A floor-mounted robot arm stands on this part, which spreads its load into a concrete floor. 400 are needed a year.

Datum: the robot's vertical axis at the part's top face, x forward, y left, in mm.
- Robot base: eight M20 screws at (±485, ±105) and (±105, ±485), reaching 25 mm below the base's underside.
- Floor: nine M20 anchors at (−262, −795), (−352, −634), (12, −702), (−238, 874), (234, 800), (314, 922), (607, 590), (858, 414), (772, 193).
- One M20 levelling screw at (870, 950), bearing on the floor.
- Two small steel stops are welded on top.
- Load: 3,200 kg of robot and payload, tilting with up to 52 kNm in motion.
- Room: 1,100 mm from the axis in each direction.
- Dusty hall with splashing water.

The part must hold eight highly loaded screws, reach anchors almost a metre out and accept welding. One flat plate of S235 does all three; a welded frame would need bosses and flattening.

At 52 kNm an outer base screw pulls 52 × 10⁶ × 485 / 985,000 = 26 kN. The plate is 35 mm thick, so all 25 mm of the screw, 1.25 times its size, bites in steel. The threads go right through and need no blind tapping.

The outline is 1,795 × 1,840 mm. Its front and sides lie just beyond the outermost anchors, and the rear edge reaches nearly as far as the front, since the load swings round there too. It leaves at least 50 mm from an anchor's centre to the edge. Anchor holes are 24 mm, which gives 2 mm all round for anchors drilled in concrete.

At this thickness the outline is flame-cut, with 15 mm corner radii; holes are drilled and tapped afterwards. The plate weighs about 905 kg, so it is moved by crane. Paint keeps off rust, with the fitting faces masked.

The model, in build123d:

```python
"""Floor plate. z = 0 is its underside; the brief's datum, the top face, lies at z = 35. x and y are the brief's."""

import math
from collections import namedtuple
from functools import cache
from build123d import *

LEAD_IN = 0.5
BACK_CUT = 12  # width of the cut behind a flange
SEAL_LEAD = 1.2
PITCH = {3: 0.5, 4: 0.7, 5: 0.8, 6: 1, 8: 1.25, 10: 1.5, 12: 1.75, 16: 2, 20: 2.5}
PLATE_THICK = 35
PLATE_OUTLINE = [(-870, -845, 15), (925, -845, 15), (925, 995, 15), (-870, 995, 15)]
ANCHOR_HOLES = [(-262, -795), (-352, -634), (12, -702), (-238, 874), (234, 800), (314, 922), (607, 590), (858, 414), (772, 193)]
JACK_SCREW = (870, 950)
FOOT_BOLT_OUT, FOOT_BOLT_SIDE = 485, 105


def on_x(x, way=1, y=0, z=0):
    return Plane((x, y, z), (0, 1, 0), (way, 0, 0))


def on_z(z, way=1, x=0, y=0):
    return Plane((x, y, z), (1, 0, 0), (0, 0, way))


def polar(radius, degrees):
    return radius * math.cos(math.radians(degrees)), radius * math.sin(math.radians(degrees))


def grid(long, wide, u=0, v=0):
    return [(u + a * long / 2, v + b * wide / 2) for a, b in ((-1, -1), (1, -1), (1, 1), (-1, 1))]


def oblong(long, wide, radius=0, u=0, v=0):
    return [(*corner, radius) for corner in grid(long, wide, u, v)]


def strokes(corners):
    """The lines (start, end) and arcs (start, middle, end) of a closed outline."""
    bends = []
    for before, here, after in zip(corners[-1:] + corners[:-1], corners, corners[1:] + corners[:1]):
        spot, radius = Vector(*here[:2]), here[2] if len(here) > 2 else 0
        back, on = (Vector(*before[:2]) - spot).normalized(), (Vector(*after[:2]) - spot).normalized()
        if radius:
            half = math.acos(back.dot(on)) / 2
            leg = radius / math.tan(half)
            bends.append((spot + back * leg, spot + (back + on).normalized() * (radius / math.sin(half) - radius), spot + on * leg))
        else:
            bends.append((spot,))
    out = []
    for bend, following in zip(bends, bends[1:] + bends[:1]):
        out += [bend] * (len(bend) == 3) + [(bend[-1], following[0])] * ((bend[-1] - following[0]).length > 1e-6)
    return out


def outline(corners, at=Plane.XY):
    edges = [(Edge.make_line if len(stroke) == 2 else Edge.make_three_point_arc)(*map(at.from_local_coords, stroke)) for stroke in strokes(corners)]
    return Face(Wire(edges))


def turned(profile, at=Plane.XY, mode=Mode.ADD):
    """Revolves a profile (radius, height) about the normal of at."""
    revolve(outline(profile, Plane(at.origin, at.x_dir, -at.y_dir)), Axis(at.origin, at.z_dir), mode=mode)


def ring(outside, inside, low, high, at=Plane.XY, mode=Mode.ADD):
    turned([(inside / 2, low), (outside / 2, low), (outside / 2, high), (inside / 2, high)], at, mode)


def prism(corners, low, high, at=Plane.XY, mode=Mode.ADD):
    extrude(outline(corners, at.offset(low)), high - low, dir=at.z_dir, mode=mode)


Feature = namedtuple("Feature", "kind name at spots size depth rough")


def drilled(name, at, spots, across, depth, point=140):
    return Feature("drill", name, at, spots, across, depth, point)


def tapped(name, at, spots, size, depth, pitch=None):
    return Feature("tap", name, at, spots, size, depth, size - (pitch or PITCH[size]))


def pilot_depth(kind, size, depth, rough):
    """How deep the drill goes ahead of a tap or reamer."""
    return depth + (3 * (size - rough) if kind == "tap" else 2)


def drill_point(across, angle=140):
    return across / 2 / math.tan(math.radians(angle / 2))


@cache
def cutter(kind, size, depth, rough):
    """What a feature takes away at one spot."""
    with BuildPart() as room:
        if kind == "pad":
            prism(oblong(*size), 0, depth + 2)
        elif kind in ("pocket", "gap"):
            prism(oblong(*size), -depth, 1)
        elif kind == "groove":
            for more, mode in ((rough, Mode.ADD), (-rough, Mode.SUBTRACT)):
                prism(oblong(size[0] + more, size[1] + more, size[2] + more / 2), -depth, 1, mode=mode)
        elif kind == "arc":
            radius, span = size
            with BuildSketch() as slot:
                SlotArc(Edge.make_three_point_arc(*(polar(radius, side * span / 2) for side in (-1, 0, 1))), rough)
            extrude(slot.sketch, depth, dir=(0, 0, -1))
        elif kind in ("face", "sink"):
            ring(size, 0, 0, depth + 2 * (kind == "face"))
        elif kind == "bore":
            turned([(0, -depth), (size / 2, -depth), (size / 2, -LEAD_IN), (size / 2 + LEAD_IN, 0), (0, 0)])
        elif kind == "spigot":
            turned([(size / 2, -depth), (rough / 2 + 1, -depth), (rough / 2 + 1, 0), (size / 2 - LEAD_IN, 0), (size / 2, -LEAD_IN)])
        elif kind == "lead":
            turned([(0, -depth), (size / 2, -depth), (size / 2 + SEAL_LEAD, 0), (0, 0)])
        elif kind == "back":
            ring(*(rough + 2, size) if rough > size else (size, 0), -depth - BACK_CUT, -depth)
        elif kind == "notch":
            prism([(0, -depth), (depth + 2, 2), (-depth - 2, 2)], -size / 2, size / 2, on_x(0))
            for end in (-size / 2, size / 2):
                revolve(outline([(0, -depth), (0, 2), (math.copysign(depth + 2, -end), 2)], on_x(end)), Axis((end, 0, 0), (0, 0, 1)), 180)
        elif kind == "drill":
            turned([(0, -depth - drill_point(size, rough)), (size / 2, -depth), (size / 2, 1), (0, 1)])
        else:
            core, deep = rough, pilot_depth(kind, size, depth, rough)
            turned([(0, -deep - drill_point(core)), (core / 2, -deep), (core / 2, -depth), (size / 2, -depth), (size / 2, 1), (0, 1)])
    return room.part.solid()


def machine(features):
    """Cuts the features into the piece that is being built."""
    rooms = [cutter(f.kind, f.size, f.depth, f.rough).moved(f.at.location * Pos(*spot)) for f in features for spot in f.spots]
    add(rooms, mode=Mode.SUBTRACT)


FEET = [Plane.XY.rotated((0, 0, 90 * quarter)) for quarter in range(4)]
FOOT_BOLTS = [tuple(foot.from_local_coords((FOOT_BOLT_OUT, side * FOOT_BOLT_SIDE)))[:2] for foot in FEET for side in (-1, 1)]
Slab = namedtuple("Slab", "outline thick holes windows features", defaults=[(), (), ()])


def slab(plate):
    with BuildSketch() as flat:
        add(outline(plate.outline))
        for across, spots in plate.holes:
            with Locations(*spots):
                Circle(across / 2, mode=Mode.SUBTRACT)
        for window in plate.windows:
            add(outline(window), mode=Mode.SUBTRACT)
    extrude(flat.sketch, plate.thick, dir=(0, 0, 1))
    if plate.features:
        machine(plate.features)


FLOOR_PLATE = Slab(PLATE_OUTLINE, PLATE_THICK, features=[tapped("robot bolts and jack screw", on_z(PLATE_THICK), FOOT_BOLTS + [JACK_SCREW], 20, PLATE_THICK + 5),
                                                         drilled("anchors", on_z(PLATE_THICK), ANCHOR_HOLES, 24, PLATE_THICK + 1)])

with BuildPart() as piece:
    slab(FLOOR_PLATE)

result = piece.part
```
